Please design the plate that closes the motor in a robot's wrist joint and carries the electronics. The datum is its seat in the housing; 0° is the harness side. The seat lies in a round room of Ø71 and has an Ø50 bore and four M3 threads on Ø59 at 22.5°, 112.5°, 247.5° and 337.5°. Motor windings end 3 mm below it.

The plate holds the rear bearing, 17 x 26 x 5, from 2 mm below the seat to 3 mm above, with a 1.5 mm wave spring behind it. On top stand M3 posts on Ø62 (60°, 180°, 300°) and on Ø56 (40°, 140°, 220°, 320°), and a brake bracket, 25 x 11.5 mm, with two M3 screws 19 mm apart, 20.5 mm out at 90°. The bracket's foot is flat toward the shaft, with R3 ears round the screws and an R8.5 back about the point midway between them. The brake pushes sideways with about 30 N, more for an instant. A wire bundle passes at 0°, 32 mm out; motor leads, plug already on, at 270°, 20.5 mm out, in a slit grommet for an Ø7 hole. 3,000 a year.

Bearing and pilot must share one axis, so the plate is turned in 6061 and then drilled and notched. A pilot of Ø49.96 goes 2.5 mm into the housing's bore and stops 0.5 mm short of the windings.

The bearing's bore is 7 mm deep, for bearing and spring, and ends in a ledge 1.5 mm thick with an Ø20.4 hole for the shaft. The plate itself is Ø70 and 6 mm thick, which leaves room for M3 threads two diameters deep.

The bracket stands in a pocket 1 mm deep that takes the brake's sideways blow, so its two screws only hold it down. At 0° a notch 14 mm wide lets the harness past. The motor's plug wouldn't go through a small hole, so the Ø7 lead hole has a 3 mm slit to the rim, and the wires slip in sideways.

The model, in build123d:

```python
"""Small rear plate."""

import math
from build123d import *

CLEAR = {2: 2.4, 2.5: 2.9, 3: 3.4, 4: 4.5}
PILOT_PLAY = 0.04
TUBE_PLAY = 0.04
BEARING_GRIP = 0.01
LEAD_IN = 0.4
GEAR_SINK = 1
O_RING_GAP = 1.2
SPLINE_PILOT = 1.5
SEAL_WIDTH, SPRING_HEIGHT, LEDGE = 4, 1.5, 1.5  # LEDGE is in the housing, behind the front bearing, and not the plate's own
BUSH_GRIP = 2.5
STOP_NECK = (5, 17.3)
BRACKET_D = 17
BRACKET_EAR = 6
BRACKET_EARS = 19
BRACKET_SINK = 1
STAR_LEVEL = 15
STAR_THICK = 1.5
STAR_GAP = 0.7
CLUTCH_PLATE = 1
LINING = 0.8
LINING_LEVELS = (STAR_LEVEL - LINING, STAR_LEVEL + STAR_THICK)
PLATE_LEVELS = (LINING_LEVELS[0] - CLUTCH_PLATE, LINING_LEVELS[1] + LINING)
SPACER, BOARD = 25, 1.6
READER = (5, 6, 2)
READER_GAP = 0.6
OUTPUT_DISC = 1.4
OUTPUT_HUB = 3
TUBE_STEP = 0.4
WAY_HALF, NOTCH_CORNER, LEAD_SLIT = 7, 3.5, 3  # the notches for wires in plate and board


class Module:
    """The sizes of one joint. Its levels run along the motor's axis, with the plate's seat at plate_seat.
    The plate itself is drawn with z = 0 at that seat, z away from the motor and x toward the harness."""

    def __init__(m, **sizes):
        vars(m).update(sizes)
        m.gear_face = GEAR_SINK - m.end
        m.gear_seat = m.gear_face + m.gear_length
        m.spline_face = m.gear_face - m.spline_length
        m.flange_face = -m.mate - m.recess
        m.flange_height = m.spline_face + SPLINE_PILOT - m.flange_face
        m.carrier_height = m.gear_face + m.mate - m.spanner_gap
        m.web_top = m.gear_seat + O_RING_GAP + m.wall
        m.front_bearing = m.gear_seat + 1
        m.ledge = m.front_bearing + m.bearing[2]
        m.snap_level = m.front_bearing - m.snap_ring[1]
        m.seal_floor = m.snap_level - LEDGE
        m.hub_end = m.seal_floor - SEAL_WIDTH - 0.5
        m.wave_face = m.spline_face + 2.5
        m.wave_floor = m.wave_face + m.wave_screw[0] + 0.5
        m.shaft_front = m.wave_floor + m.wave_screw[1] / 2
        m.rear_bearing = m.plate_seat - m.plate_pilot + 0.5
        m.deck = m.plate_seat + m.plate_thick
        m.board_level = m.deck + SPACER
        m.shaft_rear = m.board_level - READER[2] - READER_GAP
        m.output_disc = m.board_level + BOARD + READER[2] + READER_GAP
        m.clip_level = m.deck + PLATE_LEVELS[1] + CLUTCH_PLATE
        m.clip_top = m.clip_level + m.clip[1]
        m.tube_d = m.tube[0] - TUBE_PLAY
        m.tube_seat = m.tube[0] - TUBE_STEP
        m.tube_rear = m.output_disc + OUTPUT_DISC + OUTPUT_HUB + BUSH_GRIP + 0.2
        m.star_tip = m.solenoid_at - STOP_NECK[0] / 2 - STAR_GAP
        m.motor_row = m.motor_plug_at[1] + m.motor_plug[0] / 2 - 2.5
        m.gear_angles = [(k + 0.5) * 360 / m.gear_screws for k in range(m.gear_screws)]
        m.plate_angles = [side * (180 / m.gear_screws + quarter) % 360 for side in (1, -1) for quarter in (0, 90)]


SMALL = Module(
    name="Small", radius=38.5, branch=37.5, blend=2, end=44, mate=54.5, face=48, rim=30.5, top=59,
    crease=(-24, -40.5, 0.6), band=4.5, band_radius=37.7,
    cap_wall=2.2, cap_roof=2.2, cap_edge=3, cap_circle=62, cap_angles=[60, 180, 300], cap_well=8, cap_floor=56.5, standoff=40,
    locating_screw=(2.5, 8),
    wall=3, rib=2.2, boss=6.2, screw=3, recess=5, flange_d=71, coupling_circle=62, coupling_screw=12, keyhole=6.8,
    spanner_gap=4.7, carrier_d=72.1, carrier_sink=3.9, output_seal=56,
    ratio=100, gear_d=70, gear_length=16.5, gear_circle=64, gear_screws=8, gear_screw=25, o_ring=56,  # size 14 hat gear
    spline_d=50, spline_length=7, spline_pilot=38, spline_circle=44, spline_screws=8, spline_screw=12,
    wave_d=35, wave_circle=13, wave_screw=(2, 8),
    bearing=(17, 26, 5), snap_ring=(27, 1.2, 1.75), shaft_seal=28, shaft_bore=9, shoulder_d=19.4, magnet_seat=21, shaft_end=16, flats=14.5,
    bearing_spring=(21.2, 25.4, 0.3),
    stator_d=50, stator_bore=31, stack=14, stack_level=-14, winding=5,
    plate_seat=8, plate_pilot=2.5, plate_thick=6, plate_d=70, plate_circle=59, plate_screw=12, lead_hole=(20.5, 7),
    clutch_d=25, shim=(17, 24), clutch_spring=(16.5, 22, 0.25), star_arm=(4, 2), clip=(15.2, 1, 2.2, 3.7),
    tube=(8, 6), tube_bearing=(8, 12, 3.5), hub_d=27, hub_boss=12, hub_circle=18.5,
    solenoid_at=20.5, motor_disc=28, output_disc_d=22, board_d=68, spacer_circle=56, spacer_angles=[40, 140, 220, 320],
    way=32, power_wire=1.6, motor_wire=1.4, slack_loop=8.5, brake_plug_at=(-8, 26.5),
    terminal=(7.6, 7, 9), terminal_at=[(22, 0, 0), (-22.5, -3, 90)],
    can_at=[(22.5, -9, 22), (-14.2, -6, 100)], motor_plug=(14, 12, 5.5), motor_plug_at=(0, -20.5, -90), motor_pins=(3.5, 1.8),  # MR30
)


def polar(radius, degrees):
    return radius * math.cos(math.radians(degrees)), radius * math.sin(math.radians(degrees))


def circle_of(diameter, angles):
    return [polar(diameter / 2, a) for a in angles]


def chamfered(corners):
    """The outline through corners (r, z); a third number chamfers that corner."""
    outline = []
    for k, (r, z, *size) in enumerate(corners):
        for other in (corners[k - 1], corners[(k + 1) % len(corners)]) if size else ():
            share = size[0] / math.dist((r, z), other[:2])
            outline.append((r + (other[0] - r) * share, z + (other[1] - z) * share))
        outline += [] if size else [(r, z)]
    return outline


def section(corners):
    """Half the section of a round piece."""
    with BuildSketch(Plane.XZ) as sketch:
        with BuildLine():
            Polyline(*chamfered(corners), close=True)
        make_face()
    return sketch.sketch


def rear_plate_profile(m):
    pilot, seat = (m.stator_d - PILOT_PLAY) / 2, (m.bearing[1] + BEARING_GRIP) / 2
    floor = m.rear_bearing + m.bearing[2] + SPRING_HEIGHT - m.plate_seat
    return [(seat, -m.plate_pilot, LEAD_IN), (pilot, -m.plate_pilot, LEAD_IN), (pilot, 0), (m.plate_d / 2, 0, 0.3), (m.plate_d / 2, m.plate_thick, 0.3),
            (seat - 2.8, m.plate_thick, 0.3), (seat - 2.8, floor), (seat, floor)]


def bracket_screws(at=0):
    return [(side * BRACKET_EARS / 2, at) for side in (1, -1)]


def rear_plate_threads(m):
    """Size and places of the through threads: cap standoffs, board spacers, brake bracket."""
    return [(m.screw, circle_of(m.cap_circle, m.cap_angles)), (3, circle_of(m.spacer_circle, m.spacer_angles)), (3, bracket_screws(m.solenoid_at))]


def wire_notch(m, half=WAY_HALF):
    with BuildSketch() as sketch:
        with Locations((m.way - NOTCH_CORNER, 0)):
            RectangleRounded(m.radius, 2 * half, NOTCH_CORNER, align=(Align.MIN, Align.CENTER))
    return sketch.sketch


def bracket_outline(less=0):
    """The brake bracket's foot; its flat front looks toward the shaft."""
    ear, slant = BRACKET_EAR / 2 - less, math.degrees(math.acos((BRACKET_D - BRACKET_EAR) / BRACKET_EARS))
    with BuildSketch() as sketch:
        with BuildLine():
            right = CenterArc((BRACKET_EARS / 2, 0), ear, -90, 90 + slant)
            back = CenterArc((0, 0), BRACKET_D / 2 - less, slant, 180 - 2 * slant)
            left = CenterArc((-BRACKET_EARS / 2, 0), ear, 180 - slant, 90 + slant)
            for first, second in ((right, back), (back, left), (left, right)):
                Line(first @ 1, second @ 0)
        make_face()
    return sketch.sketch


m = SMALL

with BuildPart() as part:
    revolve(section(rear_plate_profile(m)), Axis.Z)
    extrude(wire_notch(m), m.plate_thick, mode=Mode.SUBTRACT)
    with Locations(*circle_of(m.plate_circle, m.plate_angles)):
        Hole(CLEAR[m.screw] / 2)
    with Locations((0, -m.lead_hole[0])):  # the motor's leads slip in through the slit with their plug on
        Hole(m.lead_hole[1] / 2)
        Box(LEAD_SLIT, m.radius, 2 * m.plate_thick, align=(Align.CENTER, Align.MAX, Align.CENTER), mode=Mode.SUBTRACT)
    with BuildSketch(Plane.XY.offset(m.plate_thick)):  # this pocket takes the shear of the brake's blow
        with Locations((0, m.solenoid_at)):
            add(bracket_outline())
    extrude(amount=-BRACKET_SINK, mode=Mode.SUBTRACT)
    for size, places in rear_plate_threads(m):
        with Locations(*places):
            Hole(size / 2)

result = part.part
```
